The rear end of an IP66 servo motor carries the floating bearing, the encoder and both connectors; 6,000 are made a year. Measure from its front face and the shaft's axis, y up. It centres in the body's 62 mm bore with a 1.5 mm O-ring, held by M3 screws at (25.2, 23.7) and every quarter turn. A bearing 26 mm across and 8 mm wide starts at 0, with 3 mm behind it for a 50 N spring; it carries 63 N. M2.5 screws hold the encoder at (0, ±20), 15 mm back, and a bracket at (±8, -25.2), 20 mm back. Two connectors, 25.7 mm square, stand on top, 34.5 mm up, at x = ±15.6 and 13 mm back, each with four M2.5 screws on a 19.8 mm square and a 14 mm lead port. A cover closes it at 32 mm, with M3 screws at (21, 30) and every quarter turn. Motor leads with headers, 6.9 by 9.9 mm and 6.9 by 3.9 mm, pass through; a catch 1.4 mm wide makes each 8 mm deep, and ears 4 mm thick at mid-depth make them 16.5 and 10.5 mm wide. Earth needs an M4 screw. The motor's connection board, 55.6 mm across, lies 4.4 mm ahead of the front face, and its live pins end 3.3 mm ahead of it.

So many posts and bosses in one box call for a die casting, in A380, with draft of 0.7 degrees outside and 1.5 inside. The spigot and bearing seat are turned in one setting, which keeps the bearing in line with the body's bore.

A floor carries the bearing hub, whose wall is 3.2 mm thick round the 26 mm seat. The seat runs on to 11 mm for the spring, and a 16 mm hole lets the shaft's tail through. Two windows in the floor pass the motor leads with their connectors on.

The encoder posts, bracket ledges and earth boss are cast 0.5 mm high or to height, and tapped. The body screws break through outside the O-ring, so their spot faces are sunk to 5 mm to take sealing washers. The top wall is 5.7 mm thick at the mouth, which keeps the connectors' tapped holes, drilled 4.5 mm deep, blind. The cover's screws go into bosses on the walls.

The model, in CadQuery:

```python
"""End bell. z = 0 is its front face, and z runs to the rear; sizes named *_AT count from the motor's mounting face, 92 mm ahead of it."""

import math
import cadquery as cq

SQUARE, CORNER_R = 70, 6
FLANGE_T = 9
HOUSING_L = 83
BELL_L = 32
BELL_AT = FLANGE_T + HOUSING_L
STOCK = 0.5
INNER_DRAFT = 1.5
LEAD_IN, SEAM = 0.5, 0.3
PITCH = {2.5: 0.45, 3: 0.5, 4: 0.7}
STATOR_BORE = 62
SPIGOT_L, SPIGOT_PLAY = 4.8, 0.03
GLAND_W = 2
GLAND_DEPTH = 1.15
GLAND_FROM = 1.4
BELL_SCREW = (25.2, 23.7)  # repeated every quarter turn
COVER_SCREW = (21, 30)  # repeated every quarter turn
FRAME_CLAMP = 5.5
M3_CLEAR = 3.4
SEALING_WASHER, SPOT_FACE_D = (3.2, 6, 0.5), 6.5  # the end bell's screw holes open outside its O-ring
REAR_BEARING, REAR_BEARING_AT = (10, 26, 8, 15.1), 92  # 6000, floating
SPRING_AT, SPRING_ROOM = REAR_BEARING_AT + REAR_BEARING[2], 3
BELL_DRAFT, DECK = 0.7, 34.5  # the deck carries the receptacles
BELL_ROOM, BELL_RECESS, BELL_RECESS_R, TAIL_HOLE = 60.4, 1.5, 28.2, 16
BELL_HUB_R, BELL_HUB_FROM, BELL_HUB_END = 16.2, -0.6, 13.5
WINDOW_R, WINDOWS = (18, 27.5), ((302, 364), (202, 238))  # the phase and thermistor headers pass these on their leads
POST_R, POST_D, POST_TOP, POST_ANGLES = 20, 5.5, 15, (90, 270)  # for the encoder's flex mount
LEDGES, LEDGE_W, LEDGE_TOP = [(8, -25.2), (-8, -25.2)], 7, 20  # for the header bracket
EARTH_BOSS, EARTH_D, EARTH_TOP = (22.5, 8.5), 8, 12
COVER_BOSS_D, DECK_PAD = 7.6, 1.4  # the pad under the deck keeps its tapped holes blind
COVER_THREAD, POST_THREAD, EARTH_THREAD, FOOT_THREAD = (3, 10, 12), (2.5, 6.6, 8), (4, 7.8, 9), (2.5, 3.8, 4.5)
PORT_D, PORT_DEPTH, GROMMET_SEAT = 14, 10, (17, 1)  # each plug and the earth lug pass the port with their leads on
RECEPTACLE_AT, RECEPTACLE_Y = 105, 15.6  # the second is x here; it lets the angled connectors turn past each other back to back
FOOT_HOLES = 19.8


def polar(r, angle):
    return r * math.cos(math.radians(angle)), r * math.sin(math.radians(angle))


def pinwheel(x, y):
    return [(x, y), (-y, x), (-x, -y), (y, -x)]


def mirrored(x, y):
    return [(x, y), (-x, y), (-x, -y), (x, -y)]


def lean(depth, angle):
    return depth * math.tan(math.radians(angle))


POSTS = [polar(POST_R, a) for a in POST_ANGLES]


def level(z):
    """A workplane parallel to XY at height z."""
    return cq.Workplane("XY", origin=(0, 0, z))


def turned(points):
    """A closed half section (radius, z) revolved about Z."""
    return cq.Workplane("XZ").polyline(points).close().revolve()


def band(bore, outside, start, end):
    """A plain ring."""
    return turned([(bore / 2, start), (outside / 2, start), (outside / 2, end), (bore / 2, end)])


def placed(tool, places):
    """Copies of a solid at each (x, y, z)."""
    return cq.Workplane("XY").pushPoints(places).eachpoint(lambda loc: tool.val().moved(loc))


def tapped_hole(d, thread, drilled):
    """The room of a blind tapped hole that runs from the origin toward -Z."""
    core = (d - PITCH[d]) / 2
    return turned([(0, 0), (d / 2, 0), (d / 2, -thread), (core, -thread), (core, -drilled), (0, -drilled - lean(core, 20))])


def circles(part, *places):
    """The round edges about Z nearest to each (radius, z)."""
    rings = [e for e in part.edges("%CIRCLE").vals() if math.hypot(e.Center().x, e.Center().y) < 0.01]
    return [min(rings, key=lambda e: math.hypot(e.radius() - r, e.Center().z - z)) for r, z in places]


def cast_boss(d, height):
    """A round boss with draft and a radius at its root."""
    root = d / 2 + lean(height, 2)
    half = (
        cq.Sketch()
        .polygon([(0, -0.5), (root + 1, -0.5), (root + 1, 0), (root, 0), (d / 2, height), (0, height), (0, -0.5)])
        .vertices(cq.selectors.NearestToPointSelector((root, 0, 0)))
        .fillet(0.8)
    )
    return cq.Workplane("XZ").placeSketch(half).revolve()


SPIGOT_R = (STATOR_BORE - SPIGOT_PLAY) / 2
SPRING_FLOOR, WASHER_SEAT = SPRING_AT + SPRING_ROOM - BELL_AT, FRAME_CLAMP - SEALING_WASHER[2]
BELL_SPIGOT = [(SPIGOT_R - LEAD_IN, -SPIGOT_L), (SPIGOT_R, LEAD_IN - SPIGOT_L), (SPIGOT_R, 0)]
REAR_SEAT_R = REAR_BEARING[1] / 2
BELL_BEARING_SEAT = [(REAR_SEAT_R + LEAD_IN, BELL_HUB_FROM), (REAR_SEAT_R, BELL_HUB_FROM + LEAD_IN), (REAR_SEAT_R, SPRING_FLOOR), (TAIL_HOLE / 2 - 1, SPRING_FLOOR)]
PORTS = [(side * RECEPTACLE_Y, RECEPTACLE_AT - BELL_AT) for side in (1, -1)]  # x and z on the deck
FOOT_SCREWS = [(x + dx, z + dz) for x, z in PORTS for dx, dz in mirrored(FOOT_HOLES / 2, FOOT_HOLES / 2)]


def bell_opening():
    """The mouth of the end bell, with the bosses for the cover screws."""
    bosses = pinwheel(*COVER_SCREW)
    return (
        cq.Sketch()
        .push([(0, -DECK_PAD / 2)])
        .rect(BELL_ROOM, BELL_ROOM - DECK_PAD)
        .reset()
        .vertices()
        .fillet(2)
        .reset()
        .push(bosses)
        .circle(COVER_BOSS_D / 2, mode="s")
        .reset()
        .clean()
        .vertices()
        .filter(lambda v: any(abs(math.hypot(v.X - x, v.Y - y) - COVER_BOSS_D / 2) < 0.01 for x, y in bosses))
        .fillet(1.8)
        .reset()
    )


def window_outline(start, end, z, inset):
    """The rounded outline of a window between two angles, drawn in by the inset on every side."""
    inner, outer = WINDOW_R[0] + inset, WINDOW_R[1] - inset
    middle = (start + end) / 2
    inner_turn, outer_turn = [math.degrees(math.asin(inset / r)) for r in (inner, outer)]
    wire = (
        level(z)
        .moveTo(*polar(inner, start + inner_turn))
        .lineTo(*polar(outer, start + outer_turn))
        .threePointArc(polar(outer, middle), polar(outer, end - outer_turn))
        .lineTo(*polar(inner, end - inner_turn))
        .threePointArc(polar(inner, middle), polar(inner, start + inner_turn))
        .close()
        .val()
    )
    return wire.fillet2D(2 - inset, wire.Vertices())


def window(start, end):
    """The room of a window through the floor, with draft."""
    top = window_outline(start, end, FRAME_CLAMP + STOCK, 0)
    bottom = window_outline(start, end, STOCK, lean(FRAME_CLAMP, 4))
    return cq.Workplane(obj=cq.Solid.makeLoft([top, bottom], True))


def bell_casting():
    """The end bell as it leaves the die, which parts at the front of the square."""
    rim, hub, spigot, seat = -SPIGOT_L - STOCK, BELL_HUB_FROM - STOCK, STATOR_BORE / 2 + STOCK, REAR_SEAT_R - STOCK
    square = cq.Sketch().rect(SQUARE, SQUARE).vertices().fillet(CORNER_R).reset()
    bell = level(-STOCK).placeSketch(square).extrude(BELL_L + 2 * STOCK, taper=BELL_DRAFT)
    bell = bell.cut(level(BELL_L + STOCK).placeSketch(bell_opening()).extrude(FRAME_CLAMP - BELL_L - STOCK, taper=INNER_DRAFT))
    # ledges for the header bracket
    bell = bell.union(
        level(FRAME_CLAMP - 1)
        .pushPoints([(x, y - 2.5) for x, y in LEDGES])
        .slot2D(5 + LEDGE_W, LEDGE_W, 90)
        .extrude(LEDGE_TOP - FRAME_CLAMP + 1, taper=2)
    )
    roots = [(x + side * LEDGE_W / 2, -BELL_ROOM / 2, LEDGE_TOP / 2) for x, _ in LEDGES for side in (1, -1)]
    bell = bell.newObject([bell.edges(cq.selectors.NearestToPointSelector(root)).val() for root in roots]).fillet(1.2)
    bell = bell.edges().filter(lambda e: abs(e.Center().z - FRAME_CLAMP) < 0.1).fillet(0.8)
    # bearing hub, posts for the encoder, earth boss
    for places, d, top in (([(0, 0)], 2 * BELL_HUB_R, BELL_HUB_END), (POSTS, POST_D, POST_TOP + STOCK), ([EARTH_BOSS], EARTH_D, EARTH_TOP + STOCK)):
        bell = bell.union(placed(cast_boss(d, top - FRAME_CLAMP), [(x, y, FRAME_CLAMP) for x, y in places]))
    bell = bell.union(
        level(FRAME_CLAMP - 1)
        .polarArray(POST_R - 3, POST_ANGLES[0], 360, len(POST_ANGLES))
        .rect(6, 4)
        .extrude(BELL_HUB_END - FRAME_CLAMP, taper=3)
    )
    # spigot, and the recess that clears the connection board
    bell = bell.union(turned([(0, rim), (spigot, rim), (spigot + 0.2, 0), (0, 0)]))
    bell = bell.cut(turned([(0, rim), (BELL_RECESS_R + 0.2, rim), (BELL_RECESS_R - 0.2, BELL_RECESS), (BELL_HUB_R + 0.3, BELL_RECESS), (BELL_HUB_R, hub), (0, hub)]))
    bell = bell.edges().filter(lambda e: abs(e.Center().z - BELL_RECESS) < 0.1).fillet(0.8)
    bell = bell.cut(turned([(0, hub), (seat + 0.25, hub), (seat - 0.3, SPRING_FLOOR - STOCK), (TAIL_HOLE / 2, SPRING_FLOOR - STOCK),
                            (TAIL_HOLE / 2 + 0.3, BELL_HUB_END + 1), (0, BELL_HUB_END + 1)]))
    bell = bell.newObject(circles(bell, (spigot, -STOCK), (seat, SPRING_FLOOR))).fillet(0.8)
    for start, end in WINDOWS:
        bell = bell.cut(window(start, end))
    return bell


bell = bell_casting().intersect(
    turned([*BELL_BEARING_SEAT[::-1], (BELL_HUB_R + 3, BELL_HUB_FROM), (BELL_HUB_R + 3, -SPIGOT_L), *BELL_SPIGOT,
            (SQUARE, 0), (SQUARE, BELL_L), (TAIL_HOLE / 2 - 1, BELL_L)])
)
bell = bell.cut(band(STATOR_BORE - 2 * GLAND_DEPTH, SQUARE, -GLAND_FROM - GLAND_W, -GLAND_FROM))
for places, d, top, thread in ((POSTS, POST_D, POST_TOP, POST_THREAD), ([EARTH_BOSS], EARTH_D, EARTH_TOP, EARTH_THREAD)):
    bell = bell.cut(level(top).pushPoints(places).circle(d / 2 + 1).extrude(2 * STOCK))
    bell = bell.cut(placed(tapped_hole(*thread), [(x, y, top) for x, y in places]))
bell = bell.cut(placed(tapped_hole(*POST_THREAD), [(x, y, LEDGE_TOP) for x, y in LEDGES]))
bell = bell.cut(placed(tapped_hole(*COVER_THREAD), [(x, y, BELL_L) for x, y in pinwheel(*COVER_SCREW)]))
bell = (
    bell.copyWorkplane(level(BELL_L))
    .pushPoints(pinwheel(*BELL_SCREW))
    .cboreHole(M3_CLEAR, SPOT_FACE_D, BELL_L - WASHER_SEAT)
)

deck = cq.Workplane("ZX", origin=(0, DECK, 0))
bell = bell.cut(deck.rect(4 * SQUARE, 4 * SQUARE).extrude(SQUARE))
ports = [(z, x) for x, z in PORTS]
bell = (
    bell.copyWorkplane(cq.Workplane("ZX", origin=(0, DECK, 0)))
    .pushPoints(ports)
    .cboreHole(PORT_D, GROMMET_SEAT[0], GROMMET_SEAT[1], PORT_DEPTH)
)
bell = (
    bell.copyWorkplane(cq.Workplane("ZX", origin=(0, DECK, 0)))
    .pushPoints(ports)
    .cskHole(PORT_D, PORT_D + 2 * (GROMMET_SEAT[1] + SEAM), 90, PORT_DEPTH)
)
foot_hole = tapped_hole(*FOOT_THREAD).rotate((0, 0, 0), (1, 0, 0), -90)
bell = bell.cut(placed(foot_hole, [(x, DECK, z) for x, z in FOOT_SCREWS]))

result = bell
```
